- Marks and carries the retrieval cord of a pool robot on the surface. One float is threaded on the cord, a second sits on the handle at its end.
- Lift needed: at least 18 g each.
- Cord: 3 mm, braided; it must pass freely.
- Handle: a half-round cup of 36.2 mm diameter with a central peg, 4.8 mm thick at the cup's floor and 4.0 mm at its tip, 36 mm higher. The float must hold on it by itself.
- Always wet, in sun and chlorine; it may not soak up water.
- 100,000 a year.

A ball needs no particular way up and slides over a pool's edge without catching. At 36 mm it just fits the cup and displaces 24 cm³. Closed-cell foam of about 0.15 g/cm³ weighs under 4 g, which leaves 20 g of lift. Closed cells also keep the water out after a scratch, where a hollow ball would fill.

One through hole serves both places. It is 4 mm in the middle and 4.4 mm at the surface. The 3 mm cord runs freely in it, while the handle's peg is about 0.4 mm larger in the lower half, so the foam grips it and needs no glue.

The taper comes from the mould, which parts round the ball's equator. A pin in each half cores the hole and draws outward.

The part in OpenSCAD (millimetres):

```openscad
// Float. Closed-cell foam; it lifts 20 g.

$fn = 96;

FINE = 0.6;
FLOAT_D = 36;
FLOAT_BORE = 4;
eps = 0.01;

// A cored hole of diameter d at mid-height, widening toward both ends.
// Its half profile also clears everything left of the axis.
module bore_profile(d, high, draft = FINE) {
    mouth = d / 2 + high * tan(draft);
    polygon([
        [-high, -high],
        [mouth, -high],
        [d / 2, 0],
        [mouth, high],
        [-high, high]
    ]);
}

module ball() {
    rotate_extrude()
        difference() {
            circle(d = FLOAT_D);
            bore_profile(FLOAT_BORE, FLOAT_D / 2 + eps);
        }
}

ball();
```
